A chaff cutter of 79 kg stands on four wheeled legs. This one serves two diagonally opposite corners.

Datum: the inside corner between end wall and side plate, which meet at 90°, at the height where the leg leaves the housing.
- End wall: M8 bolt 28 mm from the corner, 24 mm up.
- Side plate: M8 bolt 26 mm from the corner, 24 mm up.
- The housing floor leaves 60 mm of height above the datum.
- The leg splays 6° outward, in the end wall's plane.
- Wheel: M10 axle bolt, 496 mm down the leg, 20 mm in from the end wall's inner face. The wheel is 84 mm across.
- A steel cross member is welded to the leg's inner face, 311 or 394 mm down.

When the machine rocks, one leg carries 450 N. Yards are wet and rough. 4,000 a year.

Two bolting faces at right angles suggest an angle section that nests in the housing's corner. I fold it from 3.04 mm mild steel S235, 46 × 46 mm, laser-cut with all its holes.

The splay is the awkward part. On the end wall, the flange simply lies flat, turned 6°. On the side plate it would stand off, so its top 46 mm is a tab bent back by 6° to lie flat. The long fold stops 4 mm short of the tab region, so the two bends don't tear each other. The tab is set first, then the angle is folded.

Both upper holes are 9 mm for M8, and the axle hole is 11 mm. The leg ends 13 mm below the axle's centre, which keeps the side flange's corner about 13 mm inside the wheel's rim and off the ground. Splaying adds 52 mm of track at each leg. After welding to the cross member it is powder-coated.

CAD program (FreeCAD, mm):

```python
"""Leg. The leg on the right of its frame seen from inside; the origin is on its corner, where the tab begins."""

from math import radians, sin
import FreeCAD as App
import Part
from FreeCAD import Vector

PLATE = 3.04
M8_HOLE = 9
M10_HOLE = 11
HALF = 115
INSIDE = HALF - PLATE
LEG_W, LEG_L, LEG_TAB, LEG_BOLT, SPLAY = 46, 509, 46, (26, 24), 6
AXLE_DROP, AXLE_IN = 496, 20
WALL_BOLTS = [(side * (INSIDE - LEG_BOLT[0] - 2), LEG_BOLT[1]) for side in (-1, 1)]

edge, relief = -2 * PLATE, 4
width = LEG_W + edge

X, Y, Z = Vector(1, 0, 0), Vector(0, 1, 0), Vector(0, 0, 1)


def round_corners(plate, radius, middles):
    """Fillet the edges of the plate that have their middles at these points."""
    edges = [e for e in plate.Edges if any(e.CenterOfMass.isEqual(m, 1e-4) for m in middles)]
    return plate.makeFillet(radius, edges)


front = Part.makeBox(width, LEG_L + LEG_TAB, PLATE, Vector(-LEG_W, -LEG_L, 0))
front = round_corners(front, 3, [
    Vector(-LEG_W, -LEG_L, PLATE / 2),
    Vector(-LEG_W, LEG_TAB, PLATE / 2),
    Vector(edge, LEG_TAB, PLATE / 2),
])
wall_bolt = Part.makeCylinder(M8_HOLE / 2, PLATE, Vector(WALL_BOLTS[1][0] - INSIDE, LEG_BOLT[1], 0))
front = front.cut(wall_bolt.rotated(Vector(0, 0, 0), Z, -SPLAY))

bend = Part.Face(Part.makePolygon([
    Vector(edge, -LEG_L, 0),
    Vector(edge, -relief, 0),
    Vector(edge, -relief, PLATE),
    Vector(edge, -LEG_L, PLATE),
    Vector(edge, -LEG_L, 0),
])).revolve(Vector(edge, 0, 2 * PLATE), -Y, 90)

side = Part.makeBox(PLATE, LEG_L, width, Vector(-PLATE, -LEG_L, -edge))
side = round_corners(side, 3, [Vector(-PLATE / 2, -LEG_L, LEG_W)])
side = side.cut(Part.makeCylinder(M10_HOLE / 2, PLATE, Vector(-PLATE, -AXLE_DROP, AXLE_IN), X))

tab_bend = Part.Face(Part.makePolygon([
    Vector(-PLATE, 0, -edge),
    Vector(-PLATE, 0, LEG_W),
    Vector(0, 0, LEG_W),
    Vector(0, 0, -edge),
    Vector(-PLATE, 0, -edge),
])).revolve(Vector(PLATE, 0, 0), -Z, SPLAY)

# drawn in line with the side plate, then turned about the axis of its bend
splay = radians(SPLAY)
tab = Part.makeBox(PLATE, LEG_TAB, width, Vector(-PLATE, 0, -edge))
tab = round_corners(tab, 3, [
    Vector(-PLATE / 2, LEG_TAB, -edge),
    Vector(-PLATE / 2, LEG_TAB, LEG_W),
])
tab_bolt = Vector(-PLATE, LEG_BOLT[1] - PLATE * sin(splay), LEG_BOLT[0])
tab = tab.cut(Part.makeCylinder(M8_HOLE / 2, PLATE, tab_bolt, X))
tab = tab.rotated(Vector(PLATE, 0, 0), Z, -SPLAY)

result = front.multiFuse([bend, side, tab_bend, tab]).removeSplitter()
Part.show(result)
```
